The inner face of a fold-down incubator door seals the chamber and, with the door lying open, carries a loaded tray of 235 N on two rails. Datum: the door's middle, the cabinet's underside. The moulded outer skin is 1,070 mm wide, from 84 to 528.5 mm high, with screws at x ±519 and heights 120, 270 and 420. The door seal presses on a band from x ±460 to ±472 and heights 113 to 125 and 500 to 512. A glass pane of 774 x 316 mm is bonded on, centred at 306 mm, with a 10 mm lap. Rails at ±402 and fences at ±447 are screwed on at heights 190 and 420. 4 mm stays, welded on at ±490.5 up to 420 mm, pass through to the cabinet below 191 mm; the hinge needs x 470.5 to 500 free up to 108 mm. All screws are 3.5 mm. Ethanol is used. 600 a year.

The seal needs one flat, wipeable face, so this is a flat sheet with no bends. It is 1.5 mm 304, laser-cut, with its edges rounded in polishing.

The outline is 1,069 x 443.5 mm, 0.5 mm inside the skin all round. The window is 754 x 296 mm, so the pane laps it by 10 mm on each side.

Each stay passes through a 4.2 mm slot open at the lower edge, with a wider notch for the hinge. Both lie outside the seal's band, so they don't open the chamber. Above the slot the stay is welded to the sheet as a stiffener.

With the whole tray on the door, each rail carries 118 N at 88.5 mm from its stay. Taken by the 229 mm of stay above the slot alone, that is 10,400 Nmm on 229 x 1.5² / 6 = 86 mm³, or 121 MPa, which the steel bears. All screw holes are 4 mm.

The model, in OpenSCAD:

```openscad
// Door panel. .

$fn = 96;

HALF = 535;
PAN = 1.5;
CLEAR = 4;
DOOR_BACK = -6;
DOOR_Z = [84, 528.5];
PANE_LAP = 10;
INNER_PANE = [774, 316];
INNER_Z = 306;
DOOR_SCREWS = [for (s = [-1, 1], z = [120, 270, 420]) [s * 519, z]];
RAIL_X = 402;
FENCE_X = 447;
RAIL_SCREW_Z = [190, 420];
RAIL_SCREWS = [for (x = [RAIL_X, FENCE_X], s = [-1, 1], z = RAIL_SCREW_Z) [s * x, z]];
PIVOT = [-21, 97];
EYE_R = 9;
STAY_X = 490.5;
CHEEK_X = 497;
STAY_R = 94;

module rounded_rect(size, r) {
    offset(r = r)
        square([size[0] - 2 * r, size[1] - 2 * r], center = true);
}

module holes(d, points) {
    for (p = points)
        translate(p) circle(d = d);
}

// Slot for the stay and the wider notch for its eye, open at the bottom edge
module stay_cutout() {
    translate([STAY_X - 2.1, 0])
        square([4.2, PIVOT[1] + STAY_R]);
    translate([STAY_X - 20, 0])
        square([CHEEK_X + 3 - (STAY_X - 20), PIVOT[1] + EYE_R + 2]);
}

module door_profile() {
    difference() {
        translate([0, (DOOR_Z[0] + DOOR_Z[1]) / 2])
            rounded_rect([2 * HALF - 1, DOOR_Z[1] - DOOR_Z[0] - 1], 2);
        translate([0, INNER_Z])
            rounded_rect([INNER_PANE[0] - 2 * PANE_LAP, INNER_PANE[1] - 2 * PANE_LAP], 5);
        stay_cutout();
        mirror([1, 0]) stay_cutout();
        holes(CLEAR, concat(DOOR_SCREWS, RAIL_SCREWS));
    }
}

translate([0, DOOR_BACK, 0])
    rotate([90, 0, 0])
        linear_extrude(height = PAN)
            door_profile();
```
